Sheets of this shape, stacked 127 mm long, form the iron of a six-pole servo motor's stator. Measured from the shaft's axis, the rotor inside turns at 25.4 mm radius and the aluminium tube outside has a 104 mm bore, which is to be shrunk on with 0.16 mm of interference.

The winding has 18 coil sides. Each is 55 mm² of 0.9 mm enamelled wire that enters from the bore, and needs a bundle of about 93 mm² besides a 0.25 mm liner and a 0.5 mm wedge. Each pole carries 2.05 mWb, alternating at 150 Hz at full speed. The stack must hold together before it is wound, and bear 20 N m. About 254,000 sheets are used a year.

At this number a progressive die is the clear choice, in 0.5 mm M400-50A, a silicon steel sheet that suits 150 Hz.

The bore is 52 mm, which leaves 0.6 mm of air round the rotor. Teeth are 5 mm wide with parallel sides, so the flux density stays even along them, at about 1.7 T at its peak. The slot floor lies at 43.8 mm radius and leaves 8.3 mm of yoke in the ground stack. Half a pole's flux there gives 1.025 mWb / (8.3 × 127 mm²) = 0.97 T. The slot between has room for the bundle and its insulation.

A 2 mm slot opening passes the wire and keeps the tooth tips wide. Six half-round grooves on the rim take weld seams along the stack. They lie behind teeth, where the yoke has most iron to spare. The welded stack is ground to 104.16 mm, because stamped edges alone would not hold the shrink fit's limits. A sheet stamped at that size would leave nothing to grind, and truing its rim would eat into the 0.16 mm of interference. So the die cuts the rim at 104.5 mm, for 0.17 mm of stock all round. The weld grooves are centred on the ground rim, and stay 1.5 mm deep after grinding.

The part in build123d (millimetres):

```python
"""Lamination."""

import math
from build123d import *

STATOR_SEAT = 104
SHEET = 0.5
STATOR_SHRINK, STATOR_BORE = 0.16, 52
STATOR_D = STATOR_SEAT + STATOR_SHRINK  # the welded stack is ground to this
STAMPED_D = 104.5  # the sheet's rim, with stock for grinding
SLOTS, TOOTH_W, SLOT_MOUTH, SLOT_TOP, SLOT_FLOOR, SLOT_R = 18, 5, 2, 27.2, 43.8, 1
WELDS, WELD_GROOVE_D = 6, 3  # grooves for the seams along the stack
SLOT_PITCH = 360 / SLOTS
CUT = Mode.SUBTRACT


def slot_half_width(x, inset=0):
    """Half the width of a slot that lies along X, between parallel teeth."""
    lean = math.radians(SLOT_PITCH / 2)
    return x * math.tan(lean) - (TOOTH_W / 2 + inset) / math.cos(lean)


def slot_corners(top, floor, top_inset, floor_inset):
    """The corners of a slot from x = top to x = floor, drawn in from the flanks."""
    near, far = slot_half_width(top, top_inset), slot_half_width(floor, floor_inset)
    return [(top, -near), (floor, -far), (floor, far), (top, near)]


def slot_section(top, inset):
    """A slot from x = top to its floor, drawn in by inset from flanks and floor."""
    with BuildSketch() as slot:
        Polygon(*slot_corners(top, SLOT_FLOOR - inset, inset, inset), align=None)
        fillet(slot.vertices().group_by(Axis.X)[-1], SLOT_R - inset)
    return slot.sketch


slot = slot_section(SLOT_TOP, 0)
with BuildPart() as lamination:
    with BuildSketch():
        Circle(STAMPED_D / 2)
        Circle(STATOR_BORE / 2, mode=CUT)
        with PolarLocations(0, SLOTS):
            add(slot, mode=CUT)
        with PolarLocations(SLOT_TOP, SLOTS):
            Rectangle(2 * SLOT_MOUTH, SLOT_MOUTH, mode=CUT)
        with PolarLocations(STATOR_D / 2, WELDS, start_angle=SLOT_PITCH / 2):
            Circle(WELD_GROOVE_D / 2, mode=CUT)
    extrude(amount=SHEET)

result = lamination.part
```
